A cable chain on our gantry's vertical arm is screwed to a flat steel bracket, and its links scrape along that bracket. We want a spacer under the chain's end piece, to give the links about 5 mm of air.

Centre your axes between the two M5 screws that hold the end piece; they are 80 mm apart, across the chain. The end piece's foot is 129 mm wide. Along the chain it reaches 15 mm from the screw line toward the links and 20 mm the other way. The links stand only 0.3 mm clear of the foot's plane, and nothing may stick out beyond the foot on their side.

The chain pulls with a few tens of newtons and shakes with every stroke. Quantity: 120 a year.

With 0.3 mm already there, a 5 mm plate gives the links 5.3 mm of clearance. Mild steel S235 doesn't creep under the screws, which matters with a load that shakes at every stroke; a soft plastic spacer could let them loosen.

The outline stays inside the foot: 124 mm wide against 129, and 14 mm to each side of the screw line against 15 on the links' side. Being symmetrical, it can't be fitted the wrong way round. The 3 mm corner radii take off the sharp points.

Two 5.5 mm holes, 80 mm apart, pass the screws that hold the chain's end anyway, so the spacer needs no fixing of its own. Those screws must be 5 mm longer than the present ones, though, as the spacer takes up that much of their length; with the old ones the thread would hold too little, and the shaking could work them loose. Laser cutting makes outline and holes in one go, and black paint protects it.

The part in CadQuery (millimetres):

```python
"""Chain shim."""

import cadquery as cq

CLEARANCE = {3: 3.4, 4: 4.5, 5: 5.5, 6: 6.6, 8: 9, 10: 11, 12: 13.5, 20: 22}

END_SCREW_Y = 40
CHAIN_SHIM = (124, 5, 28)  # keeps the links clear of the bracket

result = (
    cq.Workplane("XY")
    .box(*CHAIN_SHIM, centered=(True, False, True))
    .edges("|Y")
    .fillet(3)
    .faces("<Y")
    .workplane(origin=(0, 0, 0))
    .pushPoints([(-END_SCREW_Y, 0), (END_SCREW_Y, 0)])
    .hole(CLEARANCE[5])
)
```
